- Covers the axle end and its retaining clip in the middle of a pool cleaner's wheel, against hair and grit.
- Datum: the wheel's face round the opening; depths inward.
- Opening: 32.4 mm across at the face, 31.4 mm from 1 mm down. A bead narrows it to 31.2 mm from 3.2 to 4.0 mm deep; behind the bead it is 32 mm. The floor is at 5.8 mm.
- A raised ring on the face, 34.6 mm inside, surrounds the opening.
- The axle's end comes up to 3.25 mm below the face.
- The tyre stands 2.7 mm proud of the face and should meet a wall first.
- Dealers take it off with a screwdriver and use it again.
- Knocks, sun, chlorine. Three per cleaner, 90,000 a year.

The wheel already offers a bead to catch on, so the cap snaps in and needs no screw. It is moulded in acetal, which springs back after many openings.

A domed disc, 34 mm across and 2.4 mm high, sits inside the raised ring, which shields its edge. Below it a skirt 31 mm across reaches 5.6 mm down and centres the cap. Only two opposite fingers of the skirt carry barbs, 0.35 mm larger in radius than the bead. Slits beside them let them bend. At about 0.9 mm thick and 4.5 mm long they strain some 1.5 × 0.9 × 0.35/4.5² = 2.3%, or about 3% with the curve across their 6 mm width, which acetal stands repeatedly. A full ring of barbs would have to shrink all round and would be much stiffer.

The rim lies flat on the wheel's face, so the screwdriver's blade needs a way under it. A notch that ended outside the skirt wouldn't do: it would leave a ledge of only 0.3 mm, behind a gap of 0.4 mm, where a 1 mm blade can't enter. The notch, 6 mm wide, is therefore cut in to 14.2 mm from the axis. That leaves a gap of 15.7 − 14.2 = 1.5 mm to the opening's wall, and still 1.2 mm at the notch's corners. Behind the notch the skirt steps in to a wall 12.7 mm from the axis, so the blade finds a ledge 1.5 mm deep to lift, and tilts on the opening's edge. The wall reaches as deep as the skirt, to 0.2 mm above the opening's floor, so that most hair and grit which fall into the notch stay in a pocket. Fine hair and grit could still pass under the wall, or round the outside of the skirt to the slits beside the fingers, through a gap of at most 16.2 − 15.5 = 0.7 mm. Two jaws in the mould form the barbed fingers.

The part in FreeCAD (millimetres):

```python
"""Hub cap. Its origin is the underside of its rim. Two fingers of its skirt catch behind the wheel's bead."""

import math
import FreeCAD as App
import Part
from FreeCAD import Vector

HUB_FACE = 6
SWIRL_TOP = 11.8
CAP_D, CAP_SEAT_D, CAP_BEAD = 34, 32, 0.4  # the seat leaves room to slide an E-clip in from the side


def section(*profile):
    """Points of (radius, height) on the side of the notch, where the seams of the turned faces are cut away."""
    return [Vector(0, -radius, height) for radius, height in profile]


def turned(edges):
    """Revolves a closed profile about the z axis."""
    return Part.Face(Part.Wire(edges)).revolve(Vector(0, 0, 0), Vector(0, 0, 1), 360)


def oblong(x0, x1, y0, y1, z):
    return Part.makePolygon([Vector(x0, y0, z), Vector(x1, y0, z), Vector(x1, y1, z), Vector(x0, y1, z), Vector(x0, y0, z)])


def tapered(x0, x1, y0, y1, start, end, taper):
    """An oblong block between two levels; it narrows toward the end."""
    inset = abs(end - start) * math.tan(math.radians(taper))
    return Part.makeLoft([oblong(x0, x1, y0, y1, start), oblong(x0 + inset, x1 - inset, y0 + inset, y1 - inset, end)], True, True)


r, end = CAP_SEAT_D / 2 - CAP_BEAD - 0.1, HUB_FACE + 0.2 - SWIRL_TOP

top = Part.BSplineCurve()
top.interpolate(section((0, 2.4), (7, 2.25), (CAP_D / 2 - 1, 1.6)))
sides = Part.makePolygon(section(
    (CAP_D / 2 - 1, 1.6), (CAP_D / 2, 0.8), (CAP_D / 2, 0), (r, 0), (r, end + 0.6), (r - 0.3, end),
    (r - 0.85, end), (r - 0.95, 0), (0, 0.4), (0, 2.4)))
part = turned([top.toShape()] + sides.Edges)

barbs = turned(Part.makePolygon(section(
    (r - 0.5, end + 1.3), (r + CAP_BEAD + 0.05, end + 1.3), (r + CAP_BEAD + 0.05, end + 1),
    (r - 0.3, end), (r - 0.5, end), (r - 0.5, end + 1.3))).Edges)
barbs = barbs.common(Part.makeBox(2 * CAP_D, 6.4, -end, Vector(-CAP_D, -3.2, end)))
part = part.fuse(barbs).removeSplitter()

for sx, sy in ((1, 1), (1, -1), (-1, 1), (-1, -1)):
    corners = [(10 * sx, 3 * sy), (20 * sx, 3 * sy), (20 * sx, 6 * sy), (10 * sx, 3 * sy)]
    slot = Part.Face(Part.makePolygon([Vector(x, y, end - 1) for x, y in corners]))
    part = part.cut(slot.extrude(Vector(0, 0, 1 - end)))

# A notch for a blade that pries the cap off; behind it the skirt steps in, which leaves a ledge to lift and keeps the cap closed
part = part.fuse(tapered(-4.2, 4.2, 0.9 - r, 3.8 - r, 0.5, end, 0.6)).removeSplitter()
part = part.cut(tapered(-3.3, 3.3, -CAP_D, 2.9 - r, end - 1, 0, 0.6))
part = part.cut(Part.makeBox(6, 1.3 - r + CAP_D, 3, Vector(-3, -CAP_D, 0)))

result = part.removeSplitter()
Part.show(result)
```
